A circuit breaker's closing spring is wound by hand through a camshaft, in six strokes of 45°. The shaft carries two ratchet wheels: a pawl on the handle drives one, a fixed pawl stops the other from running back. One design must serve both places.

- The shaft is 17.9 mm across, with two flats 14 mm apart. Angles run in the driving direction from the line of these flats, with the spring discharged.
- The driving pawl sweeps from -40° to 15°; its first 10° are idle. The holding pawl stands at 25°.
- Both pawls are 6 mm thick. Their radial faces reach in to 26.1 mm from the axis; their 13 mm hubs lie 38 mm out.
- Once the shaft has turned 270°, the handle must swing without driving it.
- The holding wheel carries a 5 mm roller stud, 20 mm out at -100°.
- Someone may heave with 250 N, 150 mm from the axis.
- 6,000 wheels a year.

Each stroke has to end on a tooth, and the last one has to leave the handle free. With 24 teeth there is a face every 15°, so a 45° stroke moves the wheel on by exactly three.

The teeth at 60°, 75° and 90° are left out. After 270° they would stand at -30°, -15° and 0°, right in the driving pawl's sweep. The holding pawl rests on other teeth at every stop, so the same wheel works in both places.

The two flats also let a wheel go on half a turn out. On the driving side the gap would then meet the pawl after 90°, and the handle would slip on its third stroke. So the stud seat is also the fitter's mark, on the driving wheel too, where it stays empty: with the spring discharged, either wheel goes on with its seat toward the breaker's underside. A first winding by hand then proves both wheels: the handle must drive for six strokes and swing free on the seventh.

The teeth rise from 26 to 30 mm radius before their corners are rounded by 0.5 mm. A heave puts 250 N x 150 / 28 = 1.3 kN on one face. Over 6 x 2.1 mm of flat contact that is about 100 MPa, repeated on the same edges, so the wheel is 16MnCr5, case hardened.

Fine-blanking can't cut these teeth: in 6 mm steel their 54° tips would need a radius of about a quarter of the thickness, 1.5 mm, and that takes 2.9 mm of the 4 mm face. So only the disc and its flatted bore are fine-blanked. The teeth are then milled in stacks on a flatted arbor, which keeps them in step with the bore. The 5 mm stud seat is drilled, then ground after hardening.

The part in CadQuery (millimetres):

```python
"""Ratchet wheel."""

import math
import cadquery as cq


def polar(centre, radius, angle):
    return (centre[0] + radius * math.cos(math.radians(angle)), centre[1] + radius * math.sin(math.radians(angle)))


ORIGIN = (0, 0)
SLIP = 0.1  # added between the bore's flats, to clear the shaft's
JOURNAL_D = 18
HANDLE_D = 14
TEETH, TOOTH_TIP, TOOTH_ROOT, TOOTH_R, MISSING_TEETH, WHEEL_T = 24, 30, 26, 0.5, (4, 5, 6), 6
STROKES = 6
STROKE = 45
CHARGED = STROKES * STROKE
LATCH_ROLLER_R = 20
LATCH_ROLLER_REST = 170
STUD_SEAT = 5  # also the fitter's mark: toward the breaker's underside with the spring discharged


def flatted(d, flats):
    """The section of a shaft with two flats."""
    r, y = d / 2, flats / 2
    x = math.sqrt(r**2 - y**2)
    return (
        cq.Workplane("XY")
        .moveTo(-x, -y)
        .lineTo(x, -y)
        .threePointArc((r, 0), (x, y))
        .lineTo(-x, y)
        .threePointArc((-r, 0), (-x, -y))
        .close()
    )


def make_ratchet_wheel():
    """Three teeth are missing, so that the handle swings free once the spring is charged."""
    step = 360 / TEETH
    points = [
        polar(ORIGIN, r, k * step)
        for k in range(TEETH)
        for r in ((TOOTH_ROOT,) if k in MISSING_TEETH else (TOOTH_ROOT, TOOTH_TIP))
    ]
    wheel = cq.Workplane("XY").polyline(points).close().extrude(WHEEL_T).edges("|Z").fillet(TOOTH_R)
    bore = flatted(JOURNAL_D, HANDLE_D + SLIP).extrude(WHEEL_T)
    stud_seat = (
        cq.Workplane("XY")
        .moveTo(*polar(ORIGIN, LATCH_ROLLER_R, LATCH_ROLLER_REST - CHARGED))
        .circle(STUD_SEAT / 2)
        .extrude(WHEEL_T)
    )
    return wheel.cut(bore).cut(stud_seat)


result = make_ratchet_wheel()
```
